- A drone's battery of 6 kg is pulled straight up out of its bay by this handle, with one gloved hand. Allow three times its weight for a jerk: 180 N.
- Datum: middle of the battery lid's top face, z = 0; x along the battery.
- Lid: 2.4 mm thick, with two 4.5 mm holes at x = ±56, y = 0, reached from inside before the lid is closed.
- Between the holes the lid has a well, 90 x 64 mm at its mouth and 17 mm deep.
- Neighbours on the lid: low ribs from x = ±78 outward; a push button whose edge comes to y = -18.
- Gloved fingers need 30 mm of height.
- Rain, sun, dust and spray mist.
- 10,000 a year.

With 17 mm of the finger room already in the lid, the handle needs only a low bridge. Its grip is 15 mm above the lid, which makes 32 mm in all, and its top is at 23 mm.

The bridge is 127 mm long over its feet and 20 mm wide, clear of ribs and button. The grip is 8 mm deep. I mould it in glass-filled nylon as a hollow section, open on one long side, with walls of 2.2 mm; a solid bar would cool slowly and sink. Held at the two screws and pulled in the middle, it sees 180 N x 112 mm / 4 / 172 mm³ = 29 MPa in bending. The open side also lets it twist: the pull runs 18 mm from the section's shear centre, which adds up to 39 MPa. That makes 68 MPa at worst, as a hand spreads the pull; damp nylon with 30% glass breaks at about 100 MPa.

The feet have floors 4 mm thick. On each floor two small ribs stand 7 mm apart and hold the flats of an M4 nut, which goes in through the open side. Screws then come up from inside the lid, and no spanner is needed. They are set in sealant, because their holes would let rain into the battery.

The part in CadQuery (millimetres):

```python
"""Battery handle."""

import math
import cadquery as cq

DRAFT = 0.6
SLOPE = math.tan(math.radians(DRAFT))
HANDLE_X, HANDLE_W, HANDLE_H, HANDLE_FOOT = 56, 20, 23, 4
GRIP_Z = 15


def both_u(side):
    return side + [(-u, v) for u, v in reversed(side)]


def outline(points, radii, y, inset=0):
    """An anticlockwise polygon with rounded corners, drawn in by inset."""
    corners = []
    for k, (point, r) in enumerate(zip(points, radii)):
        p = cq.Vector(*point)
        come = (p - cq.Vector(*points[k - 1])).normalized()
        go = (cq.Vector(*points[(k + 1) % len(points)]) - p).normalized()
        turn = math.atan2(come.cross(go).z, come.dot(go))
        inward = cq.Vector(-come.y - go.y, come.x + go.x).normalized()
        p = p + inward * (inset / math.cos(turn / 2))
        r -= math.copysign(1, turn) * inset
        run = r * abs(math.tan(turn / 2))
        crown = p + inward * math.copysign(r / math.cos(turn / 2) - r, turn)
        corners.append([(q.x, q.y) for q in (p - come * run, crown, p + go * run)])

    sketch = cq.Workplane("XZ", origin=(0, y, 0)).moveTo(*corners[0][0])
    for k, (start, crown, end) in enumerate(corners):
        if k:
            sketch = sketch.lineTo(*start)
        sketch = sketch.threePointArc(crown, end)
    return sketch.close().val()


def handle_body(wall=0):
    """A bridge, open toward +y."""
    arch = both_u([(HANDLE_X - 16, GRIP_Z), (HANDLE_X - 8, 0), (HANDLE_X + 9, 0), (HANDLE_X + 2, HANDLE_H)])
    radii = [4, 3.6, 3.6, 8, 8, 3.6, 3.6, 4]
    solid = cq.Solid.makeLoft(
        [
            outline(arch, radii, HANDLE_W / 2 + wall, wall),
            outline(arch, radii, wall - HANDLE_W / 2, wall + HANDLE_W * SLOPE),
        ],
        True,
    )
    return cq.Workplane(obj=solid).faces("<Y").edges().fillet(3.2 - wall)


feet = (
    cq.Workplane("YZ")
    .polyline([
        (-HANDLE_W, -2),
        (HANDLE_W, -2),
        (HANDLE_W, HANDLE_FOOT - HANDLE_W * SLOPE),
        (-HANDLE_W, HANDLE_FOOT + HANDLE_W * SLOPE),
    ])
    .close()
    .extrude(80, both=True)
)

# ribs that hold the flats of an M4 nut
ribs = (
    cq.Workplane("ZX", origin=(0, 1 - HANDLE_W / 2, 0))
    .pushPoints([(HANDLE_FOOT + 1, x + s * 4.6) for x in (-HANDLE_X, HANDLE_X) for s in (-1, 1)])
    .rect(4, 2.2)
    .extrude(4 + HANDLE_W / 2, taper=DRAFT)
)

holes = (
    cq.Workplane("XY", origin=(0, 0, -1))
    .pushPoints([(-HANDLE_X, 0), (HANDLE_X, 0)])
    .circle(4.5 / 2)
    .extrude(7)
)

result = handle_body().cut(handle_body(2.2).cut(feet)).union(ribs).cut(holes)
```
